A rubber bellows seals a moving motor cup to a well in a mower's floor. This part clamps the upper end of the bellows, from the dry side. Datum: the well's axis, z = 0 on its rim.

1. Well: 104 mm bore at the rim, widening downward by 0.6° a side, 112 mm outside.
2. Rubber to clamp: a cuff 2.4 mm thick lining the bore for 5 mm down, and a flange 2 mm thick on the rim. Squeeze both by 15 to 20%.
3. Four bosses for 2.9 mm screws on a 122 mm circle, at 35° and every 90° from there, with tops at z = 1.7.
4. The cup, up to 67 mm across, moves through the middle. The deck above it comes down to z = 9, and screw heads must clear it.
5. The seal must hold against water jets from below.
6. 100,000 a year.

Two faces must seal at once, so I combine a flat ring with a spigot. The spigot is 100.1 mm across. It leaves 1.95 mm for the 2.4 mm cuff, a squeeze of 19% at the rim. Spigot and well both have draft, so 3 mm down it is 16%. A 100 mm spigot would keep only 14% there, just short of the brief. The ring's ears seat on the bosses at 1.7 mm, and its face over the flange lies 0.08 mm lower, so the 2 mm flange is squeezed by 19% at the screws. Tightening the screws further changes neither.

The spigot reaches 6.2 mm below the ring, almost to the end of the cuff. Its last 1.5 mm tapers in by 0.75 mm, because a square edge would push the rubber down instead of sliding past it.

Only four screws hold the ring, so it has to be stiff between them. Glass-filled nylon, 2.8 mm thick, would make an angle section with the upright spigot, but not a stiff enough one. Squeezed by 19%, rubber of 50 Shore A pushes back with about 2.5 N per mm of rim. Over the 80 mm between screws, with I = 250 mm⁴ and E = 6000 MPa, even a straight beam built in at both ends would lift by 2.5 × 80⁴ / (384 × 6000 × 250) = 0.18 mm, or 0.13 mm once the rubber eases, and the ring would twist as well. Midway the flange would keep less than 13% of squeeze even without the twist, and with it the seal would rest on the cuff alone.

So the ring is die-cast aluminium, some twelve times as stiff, and 5 mm thick inside its ears. The thickness is there against twist, because the screws hold the ring 7 mm outside the rubber. Even if the ears are free to lean, a ring of radius R = 51 mm lifts midway by q R⁴ (0.045 / EI + 0.017 / GJ). At 19% of squeeze q is 2.5 N per mm. With E = 71000 and G = 27000 MPa, I = 490 and J = 280 mm⁴, that is 0.06 mm, so the flange keeps 0.32 mm of squeeze midway, or 16%. At 2.8 mm thick, with I = 250 and J = 100 mm⁴, it would be 0.15 mm, or 0.11 mm once the rubber eases, and the flange would keep less than 14%. The ring weighs about 54 g, three times as much as in nylon. It sits on the dry side, so it needs no coating.

Four ears, 8 mm wide and 2.8 mm thick, carry the screws. The ring ends at z = 6.7, and pan heads reach about 7, clear of the deck. It casts without slides. The spigot's outside has just under 1° of draft, which is enough where the casting shrinks away from the die. The other walls have 2°.

The part in build123d (millimetres):

```python
"""Boot ring, which clamps the bellows: an aluminium die casting. Its ears seat on the four bosses, and so set the flange's squeeze.

z = 0 is the underside of its ears, 1.7 above the well's rim. WELL_Z and BOOT_RING_Z are heights above the ground.
"""

import math
from build123d import *

def slope(angle):
    return math.tan(math.radians(angle))


def around(r, count, start=0, centre=(0, 0)):
    turns = [math.radians(start + 360 * k / count) for k in range(count)]
    return [(centre[0] + r * math.cos(t), centre[1] + r * math.sin(t)) for t in turns]


PIN_DRAFT = 0.6
SMALL_CLEAR = 3.2
TUB_WALL = 4
WELL_R, WELL_Z = 52, 140
CUFF = (2.4, 5)
CUFF_SQUEEZE = 0.19  # at the rim; draft takes some of it further down
BOOT_RING_Z, BOOT_RING_T, EAR_R, EAR_COUNT, EAR_TURN = WELL_Z + 1.7, 2.8, 61, 4, 35
BOOT_SCREWS = around(EAR_R, EAR_COUNT, EAR_TURN)
BODY_T, FLANGE_DROP = 5, 0.08  # the ring inside its ears, thick against twist; how far its face over the flange lies under their seats
CAST_DRAFT = 2


def pins(spots, z0, z1, d, draft=PIN_DRAFT, on=Plane.XY):
    """Round posts or core pins, d across at z1 and wider toward z0."""
    root = d / 2 + abs(z1 - z0) * slope(draft)
    feet = [on * Location((x, y, z0), (0 if z1 > z0 else 180, 0, 0)) for x, y, *_ in spots]
    one = Solid.make_cone(root, d / 2, abs(z1 - z0)) if draft else Solid.make_cylinder(root, abs(z1 - z0))
    return [one.moved(foot) for foot in feet]


def profile(points):
    """A sketch in the plane XZ."""
    return Face(Wire.make_polygon([(x, 0, z) for x, z in points]))


(cuff_t, cuff_l), edge = CUFF, WELL_R + TUB_WALL
spigot, low = WELL_R - cuff_t * (1 - CUFF_SQUEEZE), WELL_Z - cuff_l + 0.5 - BOOT_RING_Z
ear = Solid.make_loft([(Pos(EAR_R - 3, 0, z) * SlotCenterToCenter(6, 8 - 2 * z * slope(CAST_DRAFT))).face().outer_wire() for z in (0, BOOT_RING_T)], ruled=True)
with BuildPart() as boot_ring:
    revolve(profile([(spigot - 2.6, low), (spigot - 0.8, low), (spigot - 0.05, low + 1.5), (spigot + 0.02, -FLANGE_DROP), (edge, -FLANGE_DROP), (edge - BODY_T * slope(CAST_DRAFT), BODY_T), (spigot - 3, BODY_T)]), Axis.Z)
    with PolarLocations(0, EAR_COUNT, EAR_TURN):
        add(ear)
    add(pins(BOOT_SCREWS, 0, BOOT_RING_T, SMALL_CLEAR, CAST_DRAFT), mode=Mode.SUBTRACT)

result = boot_ring.part
```
